- Left half of the holder from which a stair climber's 17 kg battery box hangs. The user lifts the box about 30 mm, draws it back, and returns it without seeing the holder.
- Datum: the box's rear lower edge; x forward, z up, y from the centreline.
- Box: side face at y = 93. A 10 mm pin stands out of it at x = 49, z = 180, with a 14 mm head starting 7.5 mm from the face.
- Box lid: laps the side face from x = 0 to 17, out to y = 94.7. Three 7 mm screw heads on it, at x = 11 and z = 42, 182 and 322, reach y = 97.5.
- Back plate: 3 mm thick, rear face at x = 103.5, from z = −9 to 204; this part is fixed to it.
- A wheel holder occupies everything beyond y = 98.5 near z = 152.
- The box must not rattle or swing back on stairs.
- Shock: 5 g, about 420 N on this side.
- 300 a year, outdoors at times.

Only 5.5 mm is free between box and wheel holder, so the side is flat 3 mm sheet from y = 95.5 to 98.5. Above z = 26 it starts at x = 18, clear of the lid's screw heads. The box pin drops into a slot 10.4 mm wide. A V mouth 36 mm across finds the pin when the user cannot see it. At 420 N the pin presses on the slot with 420 / (10 × 3) = 14 MPa, so S235 is enough.

The pin alone would let the box swing. At the rear lower corner an ear is folded inward behind the box, leaning back 30°. As the box goes down, its edge slides along the ear and is pushed forward, so its own weight takes up the play.

Two tabs, 88 mm long, stand 2 mm proud of the front edge. They enter slits in the back plate and place the part for welding. Slot, tabs and ear come from one laser-cut blank.

The model, in CadQuery:

```python
"""Cradle side left. Here x is forward, y up, and z runs inward from the outer face, which lies 98.5 from the centreline."""

from math import cos, radians, sin
import cadquery as cq


def slanted(origin, angle, along, up=0):
    """The side-view point so far along a line that falls by angle from origin, and so far above it."""
    c, s = cos(radians(angle)), sin(radians(angle))
    return origin[0] + along * c + up * s, origin[1] - along * s + up * c


POST_X = 270
POST_SIZE = 25
POST_FRONT = POST_X + POST_SIZE / 2 - 3
PANEL = 3
BACK_Z = (379, 592)
CRADLE_REAR = 194
HANGER = (225, 568)
HANGER_D, HANGER_PLAY, MOUTH_HALF, MOUTH_DEPTH, EAR_LEAN, EAR_TOP, EAR_REACH = 10, 0.2, 18, 15, 30, 28, 30
CRADLE_TABS, TAB_LENGTH, TAB_DEPTH = (435, 536), 88, 2
BOX_SHEET = 1.5
BOX_Z = (389.5, 750.5)
LID_X = 176
BOX_CORNER = (LID_X, BOX_Z[0] - BOX_SHEET)


def about(origin, *points):
    """Side-view points as seen from a piece's own origin."""
    return [(p[0] - origin[0], p[1] - origin[1]) for p in points]


def make_cradle_side_left():
    """The battery box hangs in its slot, which has a V mouth, and slides down its leaning ear. The origin is at the box's rear lower edge."""
    (rear, _), (front, top), (pin, seat) = about(BOX_CORNER, (CRADLE_REAR, 0), (POST_FRONT, BACK_Z[1]), (HANGER[0], HANGER[1] + HANGER_PLAY))
    half, foot = HANGER_D / 2 + HANGER_PLAY, -12
    root, crest = (slanted((0, 0), -EAR_LEAN, PANEL, up) for up in (foot, EAR_TOP))

    side = (
        cq.Workplane("XY")
        .polyline([
            root, (front, root[1]), (front, top),
            (pin + MOUTH_HALF, top), (pin + half, top - MOUTH_DEPTH), (pin + half, seat),
            (pin - half, seat), (pin - half, top - MOUTH_DEPTH), (pin - MOUTH_HALF, top),
            (rear, top), (rear, crest[1]), crest,
        ])
        .close()
        .extrude(PANEL)
    )
    for x, y, radius in [
        (pin + MOUTH_HALF, top, 3),
        (pin + half, top - MOUTH_DEPTH, 5),
        (pin - half, top - MOUTH_DEPTH, 5),
        (pin - MOUTH_HALF, top, 3),
        (rear, top, 5),
        (rear, crest[1], 5),
    ]:
        side = side.edges(cq.selectors.NearestToPointSelector((x, y, PANEL / 2))).fillet(radius)

    tabs = (
        cq.Workplane("XY")
        .pushPoints(about(BOX_CORNER, *[(POST_FRONT, z) for z in CRADLE_TABS]))
        .rect(2 * TAB_DEPTH, TAB_LENGTH)
        .extrude(PANEL)
    )
    slot_end = cq.Workplane("XY").center(pin, seat).circle(half).extrude(PANEL)

    ear = (
        cq.Workplane("XZ", origin=(0, EAR_TOP, 0))
        .moveTo(PANEL + 1, 0)
        .lineTo(PANEL, 0)
        .tangentArcPoint((-PANEL, 2 * PANEL), relative=False)
        .lineTo(-PANEL, EAR_REACH)
        .lineTo(0, EAR_REACH)
        .lineTo(0, 2 * PANEL)
        .tangentArcPoint((PANEL, PANEL), relative=False)
        .lineTo(PANEL + 1, PANEL)
        .close()
        .extrude(EAR_TOP - foot)
        .faces(">Z").edges("|X").fillet(8)
        .rotate((0, 0, 0), (0, 0, 1), EAR_LEAN)
    )
    return side.union(tabs).cut(slot_end).union(ear)


result = make_cradle_side_left()
```
